Robot vacuums throw corner dirt inward with a spinning brush on each side. You design the hub that joins three tufts to the drive. Heights are over the floor, radii from the brush axis, in mm.

The drive's post is 4.2 square from z = 15.5 down to its end at z = 10.6, with an M2 thread in that end for a screw with a 4 mm head, 1.6 high. The tufts are bundles of nylon 6 bristles, 3.6 wide and 1.8 high where they are held; their tips sweep the floor at radius 84.

Above the hub is a recess with a flat roof at z = 16.5 out to radius 12. Its wall has a radius of 28.5 at its mouth, at z = 12. Beyond it the robot's underside is at z = 12.

Speed is 180 rpm, and a jam brings 0.08 N m, perhaps on one tuft. Per robot we use two, so 200,000 a year.

The tufts decide the material. They are nylon 6, so a PA6 hub can be welded to them, and it stays tough when a tuft catches on furniture.

Three arms reach to radius 28, just inside the recess. They droop by 0.3 mm per mm, which takes the tufts below the robot's underside before they leave the recess. Each tuft lies in a groove 3.6 mm wide that is open from above, so the mould needs no slides.

A jam on one tip is 0.08 / 0.084 = 0.95 N. At the inner end of the groove that bends the arm sideways with 64 N mm, about 3 MPa.

The square socket is 4.3 mm across and bears on the end of the post at z = 10.6. A 1.5 mm web lies between post and screw head, and the head is sunk in a recess away from hair and floor. The middle is cored out from above to keep the walls even. The top at z = 15.3 clears the roof by 1.2 mm.

The model, in FreeCAD:

```python
"""Brush hub."""

import math
import FreeCAD as App
import Part
from FreeCAD import Vector

DRAFT = 1.0
UP = Vector(0, 0, 1)


def polar(r, angle, at):
    return at + Vector(r * math.cos(math.radians(angle)), r * math.sin(math.radians(angle)), 0)


def link(x0, r0, x1, r1, z):
    """The outline round two circles on the x axis, with straight flanks between them."""
    flank = math.degrees(math.acos((r0 - r1) / (x1 - x0)))
    a, b = Vector(x0, 0, z), Vector(x1, 0, z)
    p0, p1 = polar(r0, flank, a), polar(r0, -flank, a)
    p2, p3 = polar(r1, -flank, b), polar(r1, flank, b)
    return Part.Wire([
        Part.Arc(p0, polar(r0, 180, a), p1).toShape(),
        Part.makeLine(p1, p2),
        Part.Arc(p2, polar(r1, 0, b), p3).toShape(),
        Part.makeLine(p3, p0),
    ])


def section(points):
    """A closed face of (x, z) points."""
    corners = [Vector(x, 0, z) for x, z in points]
    return Part.Face(Part.makePolygon(corners + corners[:1]))


def turned(profile):
    """A profile of (radius, z), revolved about the z axis."""
    return section(profile).revolve(Vector(0, 0, 0), UP, 360)


def along_y(outline, y0, y1):
    """An outline of (x, z), extruded from y0 to y1."""
    face = section(outline)
    face.translate(Vector(0, y0, 0))
    return face.extrude(Vector(0, y1 - y0, 0))


def around(shape):
    """Three copies of a shape, evenly spaced about the z axis."""
    return [shape.rotated(Vector(0, 0, 0), UP, 120 * k) for k in range(3)]


BRUSH_HUB_Z = 10.6  # where the drive's post bears in the hub
TUFT_R0, ARM_R = 17, 28


def tuft_height(r):
    """The underside of a tuft where the hub's arm holds it."""
    return 11.6 - (r - TUFT_R0) * 0.3


def brush_top():
    """All that lies over the hub, whose arms droop."""
    return turned([(0, 15.3), (12.2, 15.3), (15, 14.6), (ARM_R + 2, 10.7), (70, 10.7), (70, 40), (0, 40)])


def tuft_grooves():
    groove = along_y([(TUFT_R0, tuft_height(TUFT_R0)), (ARM_R + 1, tuft_height(ARM_R + 1)),
                      (ARM_R + 1.2, 17), (TUFT_R0 - 0.1, 17)], -1.8, 1.8)
    return around(groove)


def arm_outline(z, inset):
    """The arm seen from above, with its flared root and its sides moved in by the inset."""
    points = [Vector(7, 7, z), Vector(11.5, 4.4, z), Vector(17, 3.3, z)]
    centre = Part.Arc(*points).toShape().Curve.Center
    root, middle, neck = [p + (p - centre).normalize() * inset for p in points]
    tip_x = ARM_R - inset
    tip = Vector(tip_x, neck.y - (tip_x - neck.x) * (3.3 - 3) / (ARM_R - 17), z)
    root2, middle2, neck2, tip2 = [Vector(p.x, -p.y, z) for p in (root, middle, neck, tip)]
    return Part.Wire([
        Part.Arc(root2, middle2, neck2).toShape(),
        Part.makeLine(neck2, tip2),
        Part.makeLine(tip2, tip),
        Part.makeLine(tip, neck),
        Part.Arc(neck, middle, root).toShape(),
        Part.makeLine(root, root2),
    ])


# the arm's side view runs past the tip, which the drafted outline ends
arm = along_y([(8, 11.2), (15, 11), (ARM_R + 1, tuft_height(ARM_R + 1) - 1.2), (ARM_R + 1, 16), (8, 16)], -8, 8)
arm = arm.common(Part.makeLoft([
    arm_outline(16, 0),
    arm_outline(5, (16 - 5) * math.tan(math.radians(DRAFT))),
], True, True))

# short lobe opposite the first arm, drafted by 10 degrees
inset = (16 - 11) * math.tan(math.radians(10))
lobe = Part.makeLoft([
    link(6, 4.9, 15, 2.2, 16),
    link(6, 4.9 - inset, 15, 2.2 - inset, 11),
], True, True).rotated(Vector(0, 0, 0), UP, 180)

bowl = Part.Wire([
    Part.makeLine(Vector(0, 0, 7.4), Vector(5.5, 0, 7.4)),
    Part.Arc(Vector(5.5, 0, 7.4), Vector(9.8, 0, 9.2), Vector(12, 0, 12.5)).toShape(),
    Part.makeLine(Vector(12, 0, 12.5), Vector(12.1, 0, 15.3)),
    Part.makeLine(Vector(12.1, 0, 15.3), Vector(0, 0, 15.3)),
    Part.makeLine(Vector(0, 0, 15.3), Vector(0, 0, 7.4)),
])
part = Part.Face(bowl).revolve(Vector(0, 0, 0), UP, 360)
part = part.multiFuse(around(arm) + [lobe]).removeSplitter()

cone_height = BRUSH_HUB_Z - 1.5 - 6
cutters = [
    turned([(5, 10.4), (8.2, 10.8), (10, 13), (10.1, 16), (4.9, 16)]),
    Part.makeBox(4.3, 4.3, 16 - BRUSH_HUB_Z, Vector(-2.15, -2.15, BRUSH_HUB_Z)),
    Part.makeCylinder(2.3 / 2, 12 - 5, Vector(0, 0, 5)),
    Part.makeCone(5.4 / 2, 5.4 / 2 - cone_height * math.tan(math.radians(5)), cone_height, Vector(0, 0, 6)),
    brush_top(),
    *tuft_grooves(),
]
for cutter in cutters:
    part = part.cut(cutter)

result = part.removeSplitter()
Part.show(result)
```
